A grab's tine turns on a 25 mm pin, and this part holds the pin's unlocked end in one side wall of the arm. From the arm's middle plane, the wall reaches from 44 to 50 mm, and the tine's bush ends in a 38 mm flange whose face is at 43 mm and needs 1 mm of play. A hard stall puts 31 kN on this end of the pin. The wall comes from a press brake, so its position can be slightly out. The yearly need is 600, for use in mud and rain.

A 6 mm wall alone would bear 31,000 / (6 x 25) = 207 MPa under the pin. A plain boss 14 mm long brings that down to about 95 MPa over the straight part of its bore. It is drilled and parted from 40 mm S355 bright bar, whose surface needs no turning.

The inner end lies at 44 mm and serves as the thrust face for the bush's flange. The outer end is at 58 mm, which leaves room for a 6 mm fillet weld round the boss. With no shoulder, the boss can slide in the wall and be welded against a spacer, so the bend's error doesn't reach the fork's width. The 25 mm bore is reamed in line with the opposite collar after welding, and has 0.5 mm lead-ins for the pin.

CAD program (FreeCAD, mm):

```python
"""Short pivot collar."""

import FreeCAD as App
import Part
from FreeCAD import Vector

SIDE_PLAY = 1
EDGE = 0.5  # lead-in of turned edges
HOOD_W = 100
HUB_LENGTH = 82
PIVOT_PIN_D = 25
BUSH_FLANGE_T = 2
PIVOT = dict(pin=PIVOT_PIN_D, d=40, wall=HOOD_W / 2, inner=HUB_LENGTH / 2 + BUSH_FLANGE_T + SIDE_PLAY, short=58)


def turned(profile):
    """Half the section of a round piece, from (diameter, z) corners, ready to revolve about Z."""
    points = [Vector(d / 2, 0, z) for d, z in profile]
    return Part.Face(Part.makePolygon(points + points[:1]))


def tube_bore(d, z0, z1):
    """Corners of a through bore with a lead-in at both ends, from z1 down to z0."""
    return [(d + 2 * EDGE, z1), (d, z1 - EDGE), (d, z0 + EDGE), (d + 2 * EDGE, z0)]


def collar_profile(joint, side):
    """A plain boss of bright bar; z = 0 is the wall's outer face."""
    d, inner, outer = joint["d"], joint["inner"] - joint["wall"], joint[side] - joint["wall"]
    return [(d - 2 * EDGE, inner), (d, inner + EDGE), (d, outer - 2 * EDGE), (d - 4 * EDGE, outer)]


joint = PIVOT
side = "short"

outside = collar_profile(joint, side)
inner, outer = outside[0][1], outside[-1][1]
section = turned(outside + tube_bore(joint["pin"], inner, outer))
ring = section.revolve(Vector(0, 0, 0), Vector(0, 0, 1), 360)

result = ring
Part.show(result)
```
